A pool cleaner is weighted by three plated steel slugs, each 25 mm in diameter, 40 mm high and 0.15 kg, and each pot that holds one needs a lid that keeps pool water off the steel for good: 90,000 lids a year. The pot is ABS, 42.4 mm deep inside, and at its mouth measures 26.1 mm inside and 28.7 mm outside. When the head is turned over, the slug drops against the lid.

The seal must be permanent and cheap, so the cap is moulded in ABS and welded to the ABS pot. That needs no seal ring or screw.

A plate 2 mm thick covers the mouth and ends flush with the pot's 28.7 mm outside. This gives a welding land 1.3 mm wide all round. The weld is ultrasonic, and on a flat land, with no ridge that melts first, it couldn't be trusted to keep water out. The plate's underside therefore has an unbroken ridge on a 27.4 mm circle, the middle of the land, 0.3 mm high and 0.6 mm wide at its foot. Spread over the land, the melted ridge is less than 0.1 mm thick, so the plate still closes on the pot. A ring under the plate, 25.9 mm across, centres the cap with 0.1 mm on each side, and it tapers toward its tip so that it finds the bore. The ring reaches 2 mm down and so ends 0.4 mm above the slug. If it touched, a slug sawn slightly long would hold the cap off its weld. The same small gap keeps the slug from gathering speed before it meets the ring.

The ring is hollow, which avoids a thick lump, and the upper edge is rounded 0.8 mm. The mould is a plain two-plate one, parted at the welding face.

CAD program (CadQuery, mm):

```python
"""Ballast cap. Welded on a pot; its ring stops just short of the sawn slug."""

from math import radians, tan
import cadquery as cq

DRAFT = 0.6  # ribs, bores and hidden walls
BALLAST_D = 25
BALLAST_H = 40
POT_WALL = 2.2
CAP_T = 2
WELD_RIDGE_H, WELD_RIDGE_W = 0.3, 0.6  # melts first in the ultrasonic weld


def slope(degrees_):
    return tan(radians(degrees_))


POT_BORE, POT_H = BALLAST_D + 0.2, BALLAST_H + CAP_T + 0.4

spread = POT_H * slope(DRAFT)
r, ring = POT_BORE / 2 + POT_WALL - spread, POT_BORE / 2 + spread - 0.1
middle = (r + ring + 0.1) / 2  # of the welding land
cap = (
    cq.Workplane("XZ")
    .polyline([
        (0, CAP_T),
        (r - 0.1, CAP_T),
        (r, 0),
        (middle + WELD_RIDGE_W / 2, 0),
        (middle, -WELD_RIDGE_H),
        (middle - WELD_RIDGE_W / 2, 0),
        (ring, 0),
        (ring - 0.3, -CAP_T),
        (ring - 1.5, -CAP_T),
        (ring - 1.7, 0),
        (0, 0),
    ])
    .close()
    .revolve(360, (0, 0, 0), (0, 1, 0))
    .faces(">Z")
    .edges()
    .fillet(0.8)
)

result = cap
```
